The electronics cabinet on the robot needs a top that opens for service. Measure from the cabinet's front face (x = 0), its centre line and its top surface (z = 0).

In front there is a ledge 18 mm deep, 2 mm below the top surface. The side walls' inner faces are at y = ±298 and give no support. At the back a fixed sheet begins at x = 293. Two bought torque hinges, 2.3 N m each, have their axis at x = 292, z = +5. Their leaves lie on top and take M4 screws at x = 279, y = ±202 and ±226. A small knob with an M4 thread serves as handle.

It should stay open at any angle and bear a hand leaning on it with 100 N. It is wiped with well-wrung cloths. Ten a year.

To lie flush on the ledge, the sheet has to be 2 mm thick, so I check whether that is enough. Flat 5052, 291 × 593 mm, weighs 0.93 kg. Its centre is 147 mm from the hinge axis, so it needs 1.3 N m to stay open, and the two hinges give 4.6.

A hand pressing with 100 N in the middle makes it sag by several millimetres, because the back edge hangs between two hinges 428 mm apart. It springs back, so I accept that and do without folded edges; one laser cut and powder coating finish it.

There is 1.5 mm of air at each side and 2 mm at the back. The knob's hole is 27 mm from the front edge, 9 mm behind the ledge, so the screw head underneath does not land on it. All holes are 4.8 mm, which lets the hinges be lined up.

CAD program (OpenSCAD, mm):

```openscad
// Lid. Here x = 0 lies 22 mm behind the cabinet's front face, and z = 0 is the lid's underside, 2 mm below the cabinet's top surface.

$fn = 96;

HALF_WIDTH = 300;
SHEET_T = 2;
GAP = 1;
CABINET_X = -22;
HINGE_X = 270;
HINGE_Y = 214;
HINGE_SCREW = [13, 12];
KNOB_X = 5;
SHEET_HOLE = 4.8;  // M4 clearance in cut, folded and welded sheet
eps = 0.01;

function hinge_screws(side) = [
    for (y = [-HINGE_Y, HINGE_Y], v = [-HINGE_SCREW[1], HINGE_SCREW[1]])
        [HINGE_X + side * HINGE_SCREW[0], y + v]
];

module bore(d, z0, z1) {
    translate([0, 0, z0 - eps])
        cylinder(d = d, h = z1 - z0 + 2 * eps);
}

module rounded_box(x0, x1, y0, y1, radius) {
    offset(r = radius)
        offset(delta = -radius)
            translate([x0, y0])
                square([x1 - x0, y1 - y0]);
}

half = HALF_WIDTH - SHEET_T - 1.5 * GAP;

module lid() {
    difference() {
        linear_extrude(height = SHEET_T)
            rounded_box(CABINET_X, HINGE_X - GAP, -half, half, 2);
        for (p = concat(hinge_screws(-1), [[KNOB_X, 0]]))
            translate(p)
                bore(SHEET_HOLE, 0, SHEET_T);
    }
}

lid();
```
